- Finishes the top of a folding chair's back. Sitters lean on it, and users take hold of it to open the chair.
- Two posts carry it: 22 mm thick, inner faces 390 mm apart, fronts in one plane.
- The pocket in each post's front runs 42 mm down from the post's top and is open at the top and both sides. Its floor lies 14 mm behind the front at the inner face and 8 mm at the outer one.
- Other slats below it share the same bow, a 686 mm radius with straight ends at 15°, and the maker wants to keep one bending form.
- 400 N rearward at mid span.
- No sharp corners at shoulder or hand height.
- 300 a year.

One bending form means the bow is settled, so the freedom is in the outline seen from the front. I steam-bend an oak strip 12 mm thick, wider than the finished slat, and rout the edges afterwards. Both long edges rise 10 mm in an arch towards the middle, where the hand takes hold, so the blank needs about 56 mm of width for a slat 46 mm high.

At 46 mm, 400 N at mid span gives 41 Nm over 1,104 mm³, or 37 MPa, which oak carries easily.

The upper corners are the ones that catch clothing and hands, so they are rounded to 18 mm, and the long edges are eased to 2 mm. Trimming the laps flat takes that easing off again, which would leave a sharp front edge round each 18 mm corner at shoulder height. So the laps have a 2 mm rounding of their own, which runs from the long edge round the corner and down the end. The ends are flat laps, flush with the posts' fronts and sides. A 4 mm shoulder under each lap fits between the posts and sets their spacing. Each lap is glued and has a 5.1 mm hole for a rivet.

The model, in CadQuery:

```python
"""Top slat; z = 0 is 46 mm below the posts' tops."""

from math import cos, radians, sin, tan
import cadquery as cq

SIDES = (-1, 1)
STOCK = 22
SIDE_GAP = 2
INNER_X = 182
OUTER_X = INNER_X + STOCK + SIDE_GAP
BACK_HALF = OUTER_X + STOCK / 2
CORNER_R = 18
SLAT_THICK, TOP_SLAT_HEIGHT, TOP_SLAT_ARCH, SLAT_EDGE_R = 12, 46, 10, 2
BOW_R, BOW_ANGLE, LAP_FLAT, SHOULDER, LAP_PLAY = 686, 15, 16, 4, 0.2
SLAT_RIVET_UP = 23
RIVET_HOLE = 5.1


def lap_thickness(x):
    """From the posts' front to a slat's straight rear face, at x from the chair's middle."""
    return SLAT_THICK / cos(radians(BOW_ANGLE)) + (BACK_HALF - LAP_FLAT - x) * tan(radians(BOW_ANGLE))


def bent_strip(height):
    """The bent strip before its ends are trimmed; y = 0 is the posts' front."""
    angle = radians(BOW_ANGLE)
    end = BACK_HALF + SLAT_THICK / 2
    rear_r, front_r = BOW_R + SLAT_THICK / 2, BOW_R - SLAT_THICK / 2
    rear_x, front_x = rear_r * sin(angle), front_r * sin(angle)
    depth = SLAT_THICK / cos(angle)
    rear_y, front_y = lap_thickness(rear_x), lap_thickness(front_x) - depth
    return (
        cq.Workplane("XY")
        .moveTo(-end, lap_thickness(end))
        .lineTo(-rear_x, rear_y)
        .threePointArc((0, rear_y + rear_r * (1 - cos(angle))), (rear_x, rear_y))
        .lineTo(end, lap_thickness(end))
        .lineTo(end, lap_thickness(end) - depth)
        .lineTo(front_x, front_y)
        .threePointArc((0, front_y + front_r * (1 - cos(angle))), (-front_x, front_y))
        .lineTo(-end, lap_thickness(end) - depth)
        .close()
        .extrude(2 * height, both=True)
    )


def front_outline(height, arch):
    """The slat seen from the front: its long edges are higher by arch in the middle."""
    end = BACK_HALF + 2 * SLAT_THICK
    drop = arch * (1 - (end / (BACK_HALF - STOCK)) ** 2)
    return (
        cq.Workplane("XZ")
        .moveTo(-end, drop)
        .threePointArc((0, arch), (end, drop))
        .lineTo(end, height + drop)
        .threePointArc((0, height + arch), (-end, height + drop))
        .close()
        .extrude(BACK_HALF, both=True)
    )


slat = (
    bent_strip(TOP_SLAT_HEIGHT)
    .intersect(front_outline(TOP_SLAT_HEIGHT, TOP_SLAT_ARCH))
    .edges("not (|Y or |Z)")
    .fillet(SLAT_EDGE_R)
)

# laps, flush with the posts' fronts and sides; their front edges are eased round the upper corners
laps = (
    cq.Workplane("XY")
    .box(2 * BACK_HALF, BACK_HALF, 2 * TOP_SLAT_HEIGHT, centered=(True, False, True))
    .edges("|Y and >Z")
    .fillet(CORNER_R)
    .faces("<Y")
    .edges()
    .fillet(SLAT_EDGE_R)
)
# between the corners the arch rises above the laps
middle = cq.Workplane("XY").box(
    2 * (BACK_HALF - CORNER_R), BACK_HALF, 4 * TOP_SLAT_HEIGHT, centered=(True, False, True)
)
slat = slat.intersect(laps.union(middle))

# shoulders
shoulders = (
    cq.Workplane("XY")
    .pushPoints([(side * BACK_HALF, 0) for side in SIDES])
    .box(2 * (STOCK + LAP_PLAY), 2 * STOCK, 2 * SHOULDER)
)
slat = slat.cut(shoulders)

rivet_holes = (
    cq.Workplane("XZ")
    .pushPoints([(side * OUTER_X, SLAT_RIVET_UP) for side in SIDES])
    .circle(RIVET_HOLE / 2)
    .extrude(BACK_HALF, both=True)
)
result = slat.cut(rivet_holes)
```
